The underside of an overhanging welded pedestal is open and needs closing, to keep dirt out and to stiffen the overhang in torsion.

- Datum: middle of the foot's underside; x toward the overhang's tip, z up.
- Side plates: 8 mm thick, inner faces 164 mm apart. Their edges rise from the foot at x = 177, turn outward in a radius of 60, and run straight at 12° from z = 128 at x = 225 up to z = 246 at x = 780, where they end in a rounded corner of 14.
- Inner end: an upright web whose face is at x = 105.
- Top plate: 12 mm thick, underside at z = 296, ending at x = 780.
- Torque: about 140 N m about the x axis, from a carriage that hangs out in front.
- All neighbours are mild steel and are welded together.
- Quantity: 200 a year.

One sheet can close both the sloping underside and the upright tip, so I bend it once from 4 mm S235. It is laser-cut, 164 mm wide, and fits between the side plates.

Closing the section is what gives the torsional stiffness. Half way along, the closed box has a torsion constant of about 1.8×10⁷ mm⁴; the open channel of sides and top has less than 0.02×10⁷.

The sheet lies 3 mm inside the side plates' edges, both along their straight slope and at the tip. This step gives the fillet welds a seat along both sides, reached from outside. Between the web and x = 225 the side plates reach further down, and the welds are reached from the open space between them, over the foot.

The bend has an inside radius of 8, twice the thickness. Its outside radius of 12 keeps the sheet inside the side plates' rounded corner. The upright leg runs up to the top plate at z = 296. At the other end the sheet's upper edge just meets the web at x = 105.

The part in build123d (millimetres):

```python
"""Pedestal belly."""

import math
from build123d import *

Z = Vector(0, 0, 1)
DEPTH = 180
BEAM_Z, TOP_T, TOP_X = 308, 12, (-230, 780)
TOP_Z = BEAM_Z - TOP_T
SIDE_T = 8
WEB_X = 105
INNER_W = DEPTH - 2 * SIDE_T
NOSE_Z, BELLY_ANGLE, BELLY_T, BELLY_R, BELLY_SET = 246, 12, 4, 8, 3


def outline(corners, mode=Mode.ADD):
    """A polygon in the open sketch; a third number rounds that corner."""
    face = Face(Wire.make_polygon([c[:2] for c in corners]))
    for x, y, radius in (c for c in corners if len(c) > 2 and c[2]):
        face = face.fillet_2d(radius, [face.vertices().sort_by_distance((x, y, 0))[0]])
    add(face, mode=mode)


def inset(corners, t):
    """The open line that runs t to the left of this one."""
    points = [Vector(*c[:2]) for c in corners]
    left = [Z.cross((b - a).normalized()) for a, b in zip(points, points[1:])]
    moved = [p + (a + b) * (t / (1 + a.dot(b))) for p, a, b in zip(points, left[:1] + left, left + left[-1:])]
    return [(p.X, p.Y, *(r - t for r in c[2:])) for p, c in zip(moved, corners)]


def bent(corners, t):
    """The section of a bent sheet, whose outer face runs anticlockwise through corners; the inside radius is t unless a corner gives its outer one."""
    outer = [corners[0], *((*c, 2 * t)[:3] for c in corners[1:-1]), corners[-1]]
    outline(outer + inset(outer, t)[::-1])


def belly_z(x):
    return NOSE_Z - (TOP_X[1] - x) * math.tan(math.radians(BELLY_ANGLE))


start, nose = WEB_X + BELLY_T * math.sin(math.radians(BELLY_ANGLE)), TOP_X[1] - BELLY_SET
with BuildPart() as belly:
    with BuildSketch(Plane.XZ):
        bent([(start, belly_z(start) + BELLY_SET), (nose, belly_z(nose) + BELLY_SET, BELLY_R + BELLY_T), (nose, TOP_Z)], BELLY_T)
    extrude(amount=INNER_W / 2, both=True)

result = belly.part
```
